Each floor robot has two small sweeping brushes that turn about upright axes, so we need 100,000 of these hubs a year. Heights are from the floor, on the brush's axis.

The drive shaft points down and ends at z 7.5. It is 6.4 mm across with two flats 4.8 apart, and has a pilot hole for a 2.2 mm screw in its end. The flats end at z 10.8, in a shoulder where the shaft becomes round and 6.5 mm across. Its bearing boss ends at z 11. The robot's underside is at z 9, with a 12 mm hole round the shaft.

The hub holds three nylon tufts, equally spaced, 65 mm long and 3.6 × 1.6 mm at the root. Their tips sweep a radius of 84.5 mm on the floor. The brush runs at 160 rpm and may stall at 0.1 N m. It meets door sills from any side and must ride up on them. The owner replaces it with a screwdriver.

Tufts that are glued or stapled can work loose, so the hub is moulded round their roots, in tough PA6. Tips at 84.5 mm and 65 mm of bristle put the roots at about 19 mm. The arms run out to 27 mm and so hold 8 mm of each root, with about 1 mm of nylon above and below.

The arms lie between z 4 and 7.6, which leaves 1.4 mm under the robot. The centre is bevelled from 9 to 13 mm radius, but a straight sill meets the arms first, at least 14 mm from the axis. So the arms' lower sides and ends are bevelled too, at 45°: with a friction of 0.3 the sill must push with (tan 45° + 0.3) / (1 − 0.3 × tan 45°), or 1.9 times the load that it lifts. Sides that lean in by only 20° would stand at 70° to the floor and need 17 times the load, so the arms would catch on the sill. The arms are 8 mm wide, which keeps 1 mm of nylon beside the tufts where 6 mm would leave 0.3 mm, though it thins out under the last 2 mm of each root. Their riding up still needs a test. The bevel ends at z 5.8: a square-edged sill that reaches higher meets the arms' upright sides, which no push lifts, so there the hub misses the need even with these bevels. Arms that end at z 7.6 can't cure that. The robot must turn and take such a sill head-on, so that the skids beside its castor lift it before the brushes arrive; that needs a test too.

A neck, 10.5 mm across, reaches up through the hole to z 10.75, 0.25 mm below the bearing boss and 0.05 mm below the shaft's shoulder. If the mouldings vary by more than that, the neck seats on the shoulder, and the screw still holds it. Its socket takes 3.25 mm of the flats: 100 N mm / (2.8 mm × 6.9 mm²) is about 5 MPa on average at stall. The screw's head sinks 2 mm into the underside, out of the dirt's way, and clamps a 1.5 mm web.

CAD program (CadQuery, mm):

```python
"""Side brush hub. Its centre and its arms are bevelled below, so that it rides onto a low sill."""

import math
import cadquery as cq

DRAFT = 1
DEEP_DRAFT = 0.6  # of the neck
SMALL_CLEAR_D = 2.6
FLOOR_Z = 11
TUFT_ROOT_W, TUFT_ROOT_T = 3.6, 1.6
BRUSH_Z, BRUSH_ARM_R, BRUSH_ARM_H = 4, 27, 3.6
BRUSH_SHAFT_D, BRUSH_FLATS = 6.5, 4.8
BRUSH_SCREW_Z, BRUSH_WEB = 6, 1.5  # the screw's head lies within the hub


def slope(angle):
    return math.tan(math.radians(angle))


top, middle = FLOOR_Z - 0.25, BRUSH_Z + BRUSH_ARM_H / 2

# the centre and its neck
neck_r = BRUSH_SHAFT_D / 2 + 2
hub = (
    cq.Workplane("XZ")
    .polyline([
        (0, BRUSH_Z),
        (9, BRUSH_Z),
        (13, middle),
        (12.9, middle + 1),
        (neck_r + (top - middle - 1) * slope(DEEP_DRAFT), middle + 1),
        (neck_r, top),
        (0, top),
    ])
    .close()
    .revolve(360, (0, 0), (0, 1))
)

# the arms
outline = cq.Sketch().rect(BRUSH_ARM_R - 4, 8).vertices().fillet(2)  # the corners' radius is larger than the bevel
arm_plane = cq.Workplane("XY", origin=((BRUSH_ARM_R + 4) / 2, 0, middle))
upper_arm = arm_plane.placeSketch(outline).extrude(BRUSH_ARM_H / 2, taper=DRAFT)
lower_arm = arm_plane.placeSketch(outline).extrude(-BRUSH_ARM_H / 2, taper=45)  # the bevel that meets a sill
arm = upper_arm.union(lower_arm)
for k in range(3):
    hub = hub.union(arm.rotate((0, 0, 0), (0, 0, 1), 120 * k))

# the shaft's seat, with two flats
seat_z = BRUSH_SCREW_Z + BRUSH_WEB
seat = (
    cq.Workplane("XY", origin=(0, 0, seat_z))
    .circle(BRUSH_SHAFT_D / 2)
    .extrude(top - seat_z)
    .intersect(cq.Workplane("XY").box(BRUSH_SHAFT_D + 1, BRUSH_FLATS + 0.1, 4 * top))
)
hub = hub.cut(seat)

# the screw's hole
hub = (
    hub.faces("<Z")
    .workplane(origin=(0, 0, BRUSH_Z))
    .cboreHole(SMALL_CLEAR_D, 4.8, BRUSH_SCREW_Z - BRUSH_Z)
)

# the tufts' sockets, open at the arms' ends
socket = (
    cq.Workplane("XY", origin=(BRUSH_ARM_R - 8, 0, middle))
    .box(9, TUFT_ROOT_W, TUFT_ROOT_T, centered=(False, True, True))
)
for k in range(3):
    hub = hub.cut(socket.rotate((0, 0, 0), (0, 0, 1), 120 * k))

result = hub
```
